A quadcopter's video module drops into a cradle and is freed by pinching two levers. Design the port lever.

Datum: x aft, z up, y outward from the middle plane.

- Pivot: 1.5 mm steel pin along x at y = 8.4, z = 34, in lugs at x = −41 to −38.8 and −26.8 to −24.6.
- Cradle: wall face at y = 12.15. A ledge has its underside at z = 12.33, with room beneath from x = −43.5 to −36 and out to y = 13.5.
- Spring: 4 mm across, 7.5 long when fitted, about 4 N. It stands on the transmitter's side, y = 6.5, at x = −34, z = 23.9.
- The module's cover stops the lever at y = 10.9. It is 1.2 mm thick, and its openings follow the lever's button and hook with at least 0.2 mm clear all round.
- A fingertip presses from outside, near z = 23.
- The module must click in when pushed down, sit without rattle, and stay in a 20 g knock, which pulls this lever's pivot up with 8 N.
- 6,000 a year.

The lever rubs on a steel pin and a moulded ledge at every swap, so I choose acetal, which slides well and stays springy. It is injection moulded, and its 1.6 mm hinge bore is made afterwards.

The hook is 6.4 mm wide and reaches 0.95 mm past the cradle's wall. A 3.8° press moves it 21.6 × tan 3.8° = 1.4 mm, enough to clear. It lies 4.2 mm outboard of the pin, so it climbs at 11° as it swings out, to wedge the module down. It can swing 0.9° beyond its drawn place before it meets the cover, which lifts it by only 4.2 × tan 0.9° = 0.07 mm. The hinge bore's play on the pin takes 0.05 mm of that. A hook drawn just under the ledge, with its top at z = 12.3, would have a gap of 0.03 mm to close as well and stop 0.01 mm short of wedging: the module could rattle, and nothing would be left for moulding tolerances. So I draw the top at z = 12.4, which is 0.07 mm above the ledge's underside. The play lets the lever sink by 0.05 mm, and the hook wedges 0.02 mm of climb before its drawn place, which leaves 0.07 + 0.02 = 0.09 mm for the tolerances. There it sits 0.02 / tan 11° = 0.1 mm further in and still reaches 0.85 mm past the wall. I ask the cover's designer to put the top of the hook's opening at z = 12.6, to keep its 0.2 mm clear.

That offset also lets an upward pull try to open the hook: 8 × 4.2 = 34 N mm. The spring answers with 4 × 10.1 = 40 N mm.

A ramp under the hook lets it click in. The spring's pocket narrows from 4.3 to 4 mm and grips the last coil, so the spring stays put in assembly. Two knuckles fit between the lugs with 0.2 mm at each end. A small inner pad stops the press against the transmitter.

The model, in CadQuery:

```python
"""Left catch, the port lever. Here y runs to starboard, so the lever lies at negative y: the brief's outward y with its sign changed."""

import math
import cadquery as cq

DRAFT = 1.5
NOSE_WALL = 1.2
KEEL_Y = 12.1
CATCH_STOP = KEEL_Y - NOSE_WALL
VTX_T = 13
BUTTON = [(-44.4, 17.2, 0.8), (-40.4, 17.2, 0.4), (-39.4, 19.6, 0.4), (-30.4, 19.6, 0.8), (-24.8, 23.2, 0.8), (-26.6, 28.2, 0.8), (-40.6, 28.2, 0.8)]
HINGE_Y = 8.4
HINGE_Z = 34
HINGE_D = 1.5
LUGS, KNUCKLES = [(-41, -38.8), (-26.8, -24.6)], [(-38.6, -36.2), (-29.4, -27)]
CATCH_SWING, CATCH_SPARE = 3.8, 0.9  # degrees inward, and outward past the drawn place
HOOK_X = (-43, -36.5)
HOOK_Z = (10.2, 12.4)  # the top is drawn 0.07 above the ledge's underside, so that the hook wedges
HOOK_TIP = 13.1
SPRING_AT = (-34, 23.9)
SPRING_D = 4
SPRING_L = 7.5


def oblong(x0, x1, y0, y1):
    return [(x0, y0), (x1, y0), (x1, y1), (x0, y1)]


def outline(corners, height, inset=0):
    """The closed line through corners (x, z, radius) at a height toward port, moved inward by inset."""
    at = [cq.Vector(c[0], c[1]) for c in corners]
    hand = math.copysign(1, sum(a.cross(b).z for a, b in zip(at, at[1:] + at[:1])))
    runs = []
    for k, corner in enumerate(corners):
        come, go = (at[k] - at[k - 1]).normalized(), (at[(k + 1) % len(at)] - at[k]).normalized()
        turn = math.atan2(come.cross(go).z, come.dot(go))
        left = cq.Vector(0, 0, 1).cross(come + go).normalized()
        tip = at[k] + left * (hand * inset / math.cos(turn / 2))
        if len(corner) > 2:
            r = max(corner[2] - inset * hand * math.copysign(1, turn), 0.2)
            leg = r * math.tan(abs(turn) / 2)
            runs.append((tip - come * leg, tip + left * math.copysign(r / math.cos(turn / 2) - r, turn), tip + go * leg))
        else:
            runs.append((tip,))
    path = cq.Workplane("XZ").workplane(offset=height).moveTo(runs[0][0].x, runs[0][0].y)
    for k, run in enumerate(runs):
        if k:
            path = path.lineTo(run[0].x, run[0].y)
        if len(run) == 3:
            path = path.threePointArc((run[1].x, run[1].y), (run[2].x, run[2].y))
    return path.close().val()


def sideways(corners, start, end, draft=DRAFT):
    """A side outline (x, z) drawn toward port, from start to end off the middle plane, narrowing by the draft."""
    lean = abs(end - start) * math.tan(math.radians(draft))
    return cq.Solid.makeLoft([outline(corners, start), outline(corners, end, lean)], True)


def post(at, d, start, end, draft):
    """A round boss or hole of diameter d, from start to end off the middle plane."""
    height = abs(end - start)
    return cq.Solid.makeCone(
        d / 2,
        d / 2 - height * math.tan(math.radians(draft)),
        height,
        cq.Vector(at[0], -start, at[1]),
        cq.Vector(0, start - end, 0),
    )


CATCH_FACE = CATCH_STOP - (HINGE_Z - HOOK_Z[1] - 0.2) * math.tan(math.radians(CATCH_SPARE))
CATCH_BACK, CATCH_TOP, CATCH_PAD = CATCH_FACE - 1.3, HINGE_Z + 1.8, (-39.5, 15)


def catch_rooms():
    """Coring, and the pocket, which narrows to grip the spring's last coil."""
    return [
        post(SPRING_AT, SPRING_D + 0.4, VTX_T / 2, VTX_T / 2 + SPRING_L, 1.6),
        sideways([(-42.4, 19.4), (-41, 19.4), (-38.2, 22), (-38.2, 26.8), (-39.7, 26.8)], CATCH_BACK, 14.2),
        sideways([(-29.8, 21.8), (-26.6, 23.8), (-27.6, 26.8), (-29.8, 26.8)], CATCH_BACK, 13.8),
    ]


def moulded_catch():
    (front, _), (_, rear) = KNUCKLES
    flange = [(HOOK_X[0], HOOK_Z[0]), (HOOK_X[1], HOOK_Z[0]), (-34.6, 18.4), (-30.6, 19), (-24, 22.8), (-25.8, 29.2), (rear, 30.2), (rear, CATCH_TOP), (front, CATCH_TOP), (front, 30.2), (-41.4, 29.2), (-45.6, 17)]
    catch = cq.Workplane(obj=sideways(flange, CATCH_BACK, CATCH_FACE, 1))
    catch = catch.union(sideways(BUTTON, CATCH_FACE, 16.8, 0.7))

    # finger hollow
    hollow = (
        cq.Workplane("XY")
        .polyline([(-37.4, -17.5), (-36, -15.7), (-20, -15.3), (-20, -17.5)])
        .close()
        .extrude(40)
        .rotate((-37, 0, 26), (-37, 1, 26), 19)
    )
    catch = catch.cut(hollow)
    catch = catch.cut(sideways([(-42.6, 19.2, 0.3), (-41.2, 19.2, 0.3), (-38.6, 26.4, 0.3), (-40, 26.4, 0.3)], 15.7, 17, -6))

    # The ramp under the hook lets the module click in, and the bevel on its tip finds the ledge again
    low, high = HOOK_Z
    hook = [(0.2 - CATCH_FACE, low + 0.05), (0.1 - KEEL_Y, low + 0.05), (-HOOK_TIP, high - 0.45), (-HOOK_TIP, high - 0.15), (0.3 - HOOK_TIP, high), (0.2 - CATCH_FACE, high)]
    catch = catch.union(
        cq.Workplane("YZ", origin=(HOOK_X[0] + 0.05, 0, 0))
        .polyline(hook)
        .close()
        .extrude(HOOK_X[1] - HOOK_X[0] - 0.1)
    )

    for knuckle in KNUCKLES:
        catch = catch.union(sideways(oblong(*knuckle, HINGE_Z - 1.8, CATCH_TOP), CATCH_BACK, VTX_T / 2 + 0.2, 1))
    catch = catch.union(post(SPRING_AT, SPRING_D + 2.4, CATCH_BACK, 8, 1))
    catch = catch.union(post(CATCH_PAD, 2, CATCH_BACK, VTX_T / 2 + (HINGE_Z - CATCH_PAD[1] + 1) * math.tan(math.radians(CATCH_SWING)), 1))  # inner stop
    for room in catch_rooms():
        catch = catch.cut(room)
    return catch


def make_left_catch():
    hinge_bore = (
        cq.Workplane("YZ", origin=(LUGS[0][0], -HINGE_Y, HINGE_Z))
        .circle((HINGE_D + 0.1) / 2)
        .extrude(LUGS[1][1] - LUGS[0][0])
    )
    return moulded_catch().cut(hinge_bore)


result = make_left_catch()
```
